An above-knee prosthesis hangs on the wearer's thigh stump by this part. Every wearer has a different limb, known from a scan. Datum: centre of the coupling's mounting face, x forward, for a right leg.

- Limb of the reference wearer: ends 20 mm above the datum. At 250 mm height it is about 204 × 158 mm, centred 21 mm forward and 4 mm outward.
- The outer wall must reach well above the inner one, to clear the groin.
- Coupling: four M6 screws from below on a 36 mm square, through a 47 mm square plate.
- A one-way suction valve, 14 mm across and 6 mm long, draws air from the lowest point. A finger must reach it from behind on the inner side.
- Proof load: 2,065 N down, about 70 mm ahead of the coupling's centre.
- Worn on skin all day, so smooth edges and low mass.
- 50 a year, no two alike.

Since no two are alike, any mould would serve once. The socket is printed in PA12 straight from the scan.

The wall is 4 mm round the limb and thickens to 12 mm at the closed end, where the load gathers. Below that a solid pedestal runs down to the coupling, 47 mm square at the face and flaring to 58 × 62 mm.

The load makes 2,065 × 70 = 145 N m about the coupling's centre. It also presses the joint shut, so the socket tips about the plate's front edge, 23.5 mm ahead, and the two rear screws pull with 2,065 × 46.5 / 41.5 / 2 = 1.2 kN each. Threads in nylon would creep. Two slots, open to the rear and 11 mm above the face, take steel nut bars that spread the pull.

A 4 mm duct leads from the socket's rear wall, rising at 10°, to a valve seat in a boss at the rear of the inner side. It is printed in place. Alone it misses the lowest point: its mouth has its lower lip about 7 mm above the floor, and air can stay trapped below. So a groove 2 mm deep runs from the lowest point up to that mouth. It is 4.4 mm wide, a little more than the duct, and opens into it across the duct's full width. Its edges are rounded by about 1 mm for the skin, in steps of 0.3 mm at most, which are rubbed smooth after printing. The upper lip of the duct's mouth lies just beyond these cuts and is printed sharp, so it must be rubbed round by about 1 mm too.

The brim falls in a curve from the outer to the inner side, and its edges are rounded by 1.5 mm for the skin.

The part in FreeCAD (millimetres):

```python
"""Socket, drawn where it stands in the leg: z = 0 is the floor, and y points to the inner side. The brief's datum lies at (4, 0, 617.5)."""

import math
import FreeCAD as App
import Part
from FreeCAD import Vector

KNEE_Z = 460  # a pivot in the knee below, above the floor
END_PLAY = 0.2
CLEARANCE = {3: 3.4, 4: 4.5, 5: 5.5, 6: 6.6, 10: 11}
HEAD_X, HEAD_Z = 4, 119.5  # middle and underside of the knee's top plate, from that pivot
HEAD_T = 9
ADAPTER_SQUARE = 36
UPPER_PLATE = 47
UPPER_PLATE_T = 4
ANCHOR_H = 25
SOCKET = [(626, 17, 35, -11, 5), (630, 4, 48, -24, 17), (640, -11, 61, -38, 30), (658, -26, 73, -52, 42), (682, -37, 83, -63, 49), (712, -45, 90, -70, 53),
          (745, -53, 95, -75, 55), (780, -59, 97, -78, 56), (812, -66, 102, -81, 61), (840, -75, 117, -84, 73), (868, -81, 131, -87, 79),
          (898, -81, 130, -87, 76), (928, -78, 122, -86, 71), (958, -75, 114, -84, 65), (990, -72, 106, -81, 59)]
SOCKET_WALL, BRIM_R = 4, 1.5
END_WALLS = [12, 10.5, 8, 5]  # the wall thickens toward the pedestal
BRIM, BRIM_TILT = [(-100, 985), (0, 889), (100, 843)], 13  # the trim line from the outer to the inner side, and its fall to the front
PEDESTAL_L, PEDESTAL_W, PEDESTAL_CORNER, PEDESTAL_FLARE, PEDESTAL_TOP = 58, 62, 5.5, 9, 682  # the flare's height counts from the coupling's face, the top's from the floor
NUT_BAR_W, NUT_BAR_T, NUT_BAR_LIFT, NUT_BAR_PLAY = 10, 5, 11, 0.4
DUCT_AT, DUCT_WAY, DUCT_RISE, DUCT_D, DUCT_L = (24, -3, 642), 158, 10, 4, 64
GROOVE_END = (-5, 8.7)  # at the duct's mouth in the rear wall
GROOVE = [(4.4, 2), (4.7, 0.7), (5.2, 0.4), (6, 0.2)]  # width, depth; the three shallow cuts round its edges
VALVE_D = 14
VALVE_L = 6
VALVE_BOSS_D = 20
HEAD_TOP = HEAD_Z + HEAD_T
UPPER_DOME_Z = HEAD_TOP + UPPER_PLATE_T
PEDESTAL_Z = KNEE_Z + UPPER_DOME_Z + ANCHOR_H
ADAPTER_SCREWS = [(i * ADAPTER_SQUARE / 2, j * ADAPTER_SQUARE / 2) for i in (-1, 1) for j in (-1, 1)]


def obround(a, b, width):
    a, b = Vector(*a), Vector(*b)
    along = (b - a).normalize() * (width / 2)
    side = Vector(-along.y, along.x, 0)
    return Part.Face(Part.Wire([
        Part.LineSegment(a - side, b - side).toShape(),
        Part.Arc(b - side, b + along, b + side).toShape(),
        Part.LineSegment(b + side, a + side).toShape(),
        Part.Arc(a + side, a - along, a - side).toShape(),
    ]))


def rounded_rectangle(length, width, radius, centre):
    x, y = length / 2 - radius, width / 2 - radius
    corners = [Part.makeCircle(radius, centre + Vector(i * x, j * y, 0), Vector(0, 0, 1), 90 * k, 90 * (k + 1))
               for k, (i, j) in enumerate(((1, 1), (-1, 1), (-1, -1), (1, -1)))]
    edges = []
    for corner, following in zip(corners, corners[1:] + corners[:1]):
        edges += [corner, Part.makeLine(corner.Vertexes[-1].Point, following.Vertexes[0].Point)]
    return Part.Wire(edges)


def lofted(rows, walls=None):
    """A smooth body through level ovals; with a wall for each, the room inside it."""
    ovals = []
    for k, (z, x0, x1, y0, y1) in enumerate(rows):
        below, above, wall = rows[max(k - 1, 0)], rows[min(k + 1, len(rows) - 1)], walls[k] if walls else 0
        slopes = [math.atan2(abs(b - a), above[0] - below[0]) for a, b in zip(below[1:], above[1:])]
        x0, x1, y0, y1 = [v + way * wall * math.cos(s) for v, way, s in zip((x0, x1, y0, y1), (1, -1, 1, -1), slopes)]
        centre = Vector((x0 + x1) / 2, (y0 + y1) / 2, z + wall * math.sin(sum(slopes) / 4))
        ovals.append(Part.Wire([Part.Ellipse(centre, (x1 - x0) / 2, (y1 - y0) / 2).toShape()]))
    return Part.makeLoft(ovals, True, False, False, 8)


DUCT = App.Placement(Vector(*DUCT_AT), App.Rotation(Vector(0, 0, 1), DUCT_WAY) * App.Rotation(Vector(0, 1, 0), 90 - DUCT_RISE))
VALVE_PLACE = DUCT * App.Placement(Vector(0, 0, DUCT_L), App.Rotation())
NUT_BAR_HOLES = [(way * ADAPTER_SQUARE / 2, 0) for way in (-1, 1)]
NUT_BARS = [Vector(HEAD_X, way * ADAPTER_SQUARE / 2, PEDESTAL_Z + NUT_BAR_LIFT) for way in (-1, 1)]


def socket_blank():
    """The socket's outside, with the pedestal that takes a four-hole adapter and the boss for the valve."""
    sections = []
    for z, length, width in ((PEDESTAL_Z, UPPER_PLATE, UPPER_PLATE), (PEDESTAL_Z + PEDESTAL_FLARE, PEDESTAL_L, PEDESTAL_W), (PEDESTAL_TOP, UPPER_PLATE, UPPER_PLATE)):
        sections.append(rounded_rectangle(length, width, PEDESTAL_CORNER, Vector(HEAD_X, 0, z)))
    pedestal = Part.makeLoft(sections, True, True)
    boss = Part.makeCylinder(VALVE_BOSS_D / 2, DUCT_L / 2, Vector(0, 0, -DUCT_L / 2)).transformed(VALVE_PLACE.toMatrix())
    return pedestal.fuse(boss).fuse(lofted(SOCKET)).removeSplitter()


def room(depth=0):
    """The room for the limb, let into the wall by depth."""
    return lofted(SOCKET, [wall - depth for wall in END_WALLS + [SOCKET_WALL] * (len(SOCKET) - len(END_WALLS))])


def groove(width, depth):
    """Follows the floor from its lowest point, under the duct's start, up to the duct's mouth."""
    return room(depth).common(obround(DUCT_AT[:2], GROOVE_END, width).extrude(Vector(0, 0, PEDESTAL_TOP)))


socket = socket_blank().cut(room())

outer, middle, inner = [Vector(-200, y, z - BRIM[1][1]) for y, z in BRIM]
above_brim = Part.makePolygon([inner, Vector(-200, inner.y, 2 * outer.z), Vector(-200, outer.y, 2 * outer.z), outer])
trim = Part.Face(Part.Wire([Part.Arc(outer, middle, inner).toShape()] + above_brim.Edges)).extrude(Vector(400, 0, 0))
trim_place = App.Placement(Vector(0, 0, BRIM[1][1]), App.Rotation(Vector(0, 1, 0), BRIM_TILT))
socket = socket.cut(trim.transformed(trim_place.toMatrix()))
brim = max((f for f in socket.Faces if isinstance(f.Surface, Part.Cylinder)), key=lambda f: f.CenterOfMass.z)
socket = socket.makeFillet(BRIM_R, brim.Edges)

for bar in NUT_BARS:  # slots, open to the rear
    slot = obround((-PEDESTAL_L / 2, 0), NUT_BAR_HOLES[1], NUT_BAR_W + NUT_BAR_PLAY)
    socket = socket.cut(slot.extrude(Vector(0, 0, NUT_BAR_T + 2 * NUT_BAR_PLAY)).translated(bar))
for x, y in ADAPTER_SCREWS:
    socket = socket.cut(Part.makeCylinder(CLEARANCE[6] / 2, NUT_BAR_LIFT, Vector(HEAD_X + x, y, PEDESTAL_Z)))

duct = Part.makeCylinder(DUCT_D / 2, DUCT_L, Vector(0, 0, -DUCT_L))
valve_seat = Part.makeCylinder(VALVE_D / 2 + END_PLAY, 2 * VALVE_L, Vector(0, 0, -VALVE_L))
socket = socket.cut(duct.fuse(valve_seat).transformed(VALVE_PLACE.toMatrix()))
for width, depth in GROOVE:
    socket = socket.cut(groove(width, depth))

result = socket
Part.show(result)
```
